- Holds the turning spindle of a camera launcher on the front of a sewer crawler.
- Datum: the spindle's axis and the hull's front face; x forward, z up.
- Hull: 44 mm bore on the axis; face 84 mm wide, from z = -34 to 33, with a cable mouth 57 mm wide open up to z = -28; M4 threads at y = ±36.5, z = -26, -4 and 21.
- Bearings 25 x 37 x 7 at x = -5 to 2 and 33 to 40; seal 28 x 40 x 7 at 40.5 to 47.5.
- A 62 mm hub turns from x = 49 on. A fixed 4 mm pin, 25 mm to the left of the axis, stops it.
- A camera housing stands above: stay below z = 33, and below 28 from x = 8 on.
- A plate 25 x 54 mm is screwed to each side at x = 27, with four M3 at ±8 and z = -17 and 13. It has two upright slots, 22 x 7.5 mm, at z = -15 and 11.
- A 12.7 mm plastic-jacketed cable slides across the underside, and round its side edges as the spindle turns.
- Load: 230 N in any direction across the axis, 370 mm ahead of the hull.
- Sewage outside, 0.5 bar of gas inside. 120 a year.

230 N at 370 mm is 85 N m at the hull's face. The flange's rounded lower edge bears only from z = -30.6 up, and tilting about that, the upper pair of six M4 screws takes about 650 N each, which is easy, so the work lies in the bearing seats and the seal.

I mill the block from stainless 304. It stands in sewage and a cable rubs on it. A 43.94 mm spigot centres it in the hull, and an O-ring groove in the rear face seals round that. The rear bearing's seat runs into the spigot, which sets the bearings 38 mm apart in a block only 48 mm deep.

An 8 mm flange meets the full hull face. The body ahead of it is 73 mm wide, and the four upper screws reach the flange through open channels in its sides. The underside slopes up toward the front. The cable slides over it lengthwise and sideways, so the lower edges of flange and body, cross and long, are all rounded to 3 mm so that they do not cut it, and the body's upright front edges to 5 mm. Channels for the two lower screws would break through the slope from x = 26 on, and the web under each would thin from 3 mm at the flange to a knife edge there. So the body has a foot only 65 mm wide below z = -22, and those screws lie open beside it. The lowest 10 mm of each side plate hangs free over that step, and the cable crosses the back edge of its end. I ask the plate's designer to round that edge to 1 mm, which is what the 3 mm plate has left beside the 2 mm round on its face. The stop pin has a blind seat 8.5 mm deep. Two blind slots lie behind each side plate; the lower one crosses the step and is open there.

The part in CadQuery (millimetres):

```python
"""Nose block. The hull's front face is at x = 298 and the spindle's axis at z = 62."""

from math import radians, tan
import cadquery as cq

HALF = 42  # half the hull's width
FRONT = 298
BELLY, DECK = 18, 95
SIDES = (1, -1)  # left, right
CHIN = ((240, BELLY), (346, 36))  # the underside rises toward the nose
RUB_R = 3  # of the lower edges, which the push cable slides on
CORNER_R = 5  # of the body's upright front edges
FLANGE_LOW = 28.4  # just above the hull's lower edge
FOOT_HALF, FOOT_TOP = 32.5, 40  # the body is narrower below, clear of the lower screws
ROLL_Z = 62
NOSE_X, NOSE_HALF, NOSE_TOP = (306, 346), 36.5, 90
NOSE_SCREWS = [(y, z) for y in (-NOSE_HALF, NOSE_HALF) for z in (36, 58, 83)]
SLOT_X, SLOT_Z = 325, (47, 73)
SLOT_SCREWS = [(SLOT_X + u, z) for u in (-8, 8) for z in (45, 75)]
SLOT_SIZE = (22, 7.5)
SLOT_DEPTH = 6
SPINDLE_BEARINGS = (293, 331)
ROLL_STOP_R = 25
PITCH = {1.6: 0.35, 2: 0.4, 2.5: 0.45, 3: 0.5, 4: 0.7, 5: 0.8, 6: 1}
CLEAR = {1.6: 1.8, 2: 2.4, 2.5: 2.9, 3: 3.4, 4: 4.5, 5: 5.5, 6: 6.6}


def tapped(size, depth):
    """A blind thread, drilled three pitches deeper."""
    core, floor = (size - PITCH[size]) / 2, depth + 3 * PITCH[size]
    return (
        cq.Workplane("XZ")
        .polyline([
            (0, 0), (size / 2, 0), (size / 2, -depth), (core, -depth),
            (core, -floor), (0, -floor - core * tan(radians(20))),
        ])
        .close()
        .revolve(360, (0, 0, 0), (0, 1, 0))
        .val()
    )


def seat(d):
    """The radius of an N7 bore for a bearing or bush of that diameter."""
    return d / 2 - 0.004


ROLL_PIN_DEPTH = 8.5
SLOT_MID = sum(SLOT_Z) / 2


def chin(x):
    """The height of the sloping underside."""
    (x0, z0), (x1, z1) = CHIN
    return z0 + (x - x0) * (z1 - z0) / (x1 - x0)


def make_body(end, half, low):
    """A part of the body, rounded for the cable; low gives the height of its underside at x."""
    rear = NOSE_X[0] - RUB_R  # inside the flange
    return (
        cq.Workplane("XZ")
        .polyline([(rear, low(rear)), (end, low(end)), (end, NOSE_TOP), (rear, NOSE_TOP)])
        .close()
        .extrude(half, both=True)
        .edges("|Z and >X").fillet(CORNER_R)
        .faces("<Z").edges("not <X").fillet(RUB_R)
    )


front = NOSE_X[1]
foot, sides = make_body(front, FOOT_HALF, chin), make_body(front - 1, NOSE_HALF, lambda x: FOOT_TOP)
spigot = (
    cq.Workplane("YZ", origin=(FRONT - 6, 0, ROLL_Z))
    .circle(21.97)
    .extrude(6)
    .faces("<X").chamfer(0.5)
)
nose = (
    cq.Workplane("XY", origin=(FRONT, 0, FLANGE_LOW))
    .box(NOSE_X[0] - FRONT, 2 * HALF, DECK - FLANGE_LOW, centered=(False, True, False))
    .faces("<Z").edges().fillet(RUB_R)
    .union(foot)
    .union(sides)
    .union(spigot)
)

# seal 28 x 40 x 7 and two bearings 6805
a, b = front - SPINDLE_BEARINGS[1], front - SPINDLE_BEARINGS[0] - 7
section = [
    (20.4, 0), (20, 0.4), (20, a - 7.5), (seat(37), a - 7.5), (seat(37), a),
    (16.5, a), (16.5, b), (seat(37), b), (seat(37), b + 8),
]
bore = (
    cq.Workplane("XY", origin=(front, 0, ROLL_Z))
    .polyline([(0, 0), *[(-depth, r) for r, depth in section], (-b - 8, 0)])
    .close()
    .revolve(360, (0, 0, 0), (1, 0, 0))
)
groove = (
    cq.Workplane("YZ", origin=(FRONT, 0, ROLL_Z))
    .circle(50.6 / 2)
    .circle(46.4 / 2)
    .extrude(1.15)
)
nose = nose.cut(bore).cut(groove)

# a blind seat for a pin, over a flat-bottomed pilot hole
front_face = cq.Workplane("YZ", origin=(front, 0, 0))
nose = (
    nose.copyWorkplane(front_face)
    .pushPoints([(ROLL_STOP_R, ROLL_Z)])
    .cboreHole(3.98 - 0.2, 3.98, ROLL_PIN_DEPTH, ROLL_PIN_DEPTH + 0.6)
)
nose = (
    nose.copyWorkplane(front_face)
    .pushPoints(NOSE_SCREWS)
    .cboreHole(CLEAR[4], 2 * 3.8, front - NOSE_X[0])
)

thread = tapped(3, 6)
for side in SIDES:
    side_face = cq.Workplane(
        cq.Plane(origin=(SLOT_X, side * NOSE_HALF, SLOT_MID), xDir=(1, 0, 0), normal=(0, side, 0))
    )
    nose = (
        nose.copyWorkplane(side_face)
        .pushPoints([(x - SLOT_X, z - SLOT_MID) for x, z in SLOT_SCREWS])
        .cutEach(lambda loc: thread.moved(loc), True)
    )
    nose = (
        nose.copyWorkplane(side_face)
        .pushPoints([(0, z - SLOT_MID) for z in SLOT_Z])
        .slot2D(*SLOT_SIZE, 90)
        .cutBlind(-SLOT_DEPTH)
    )

result = nose
```
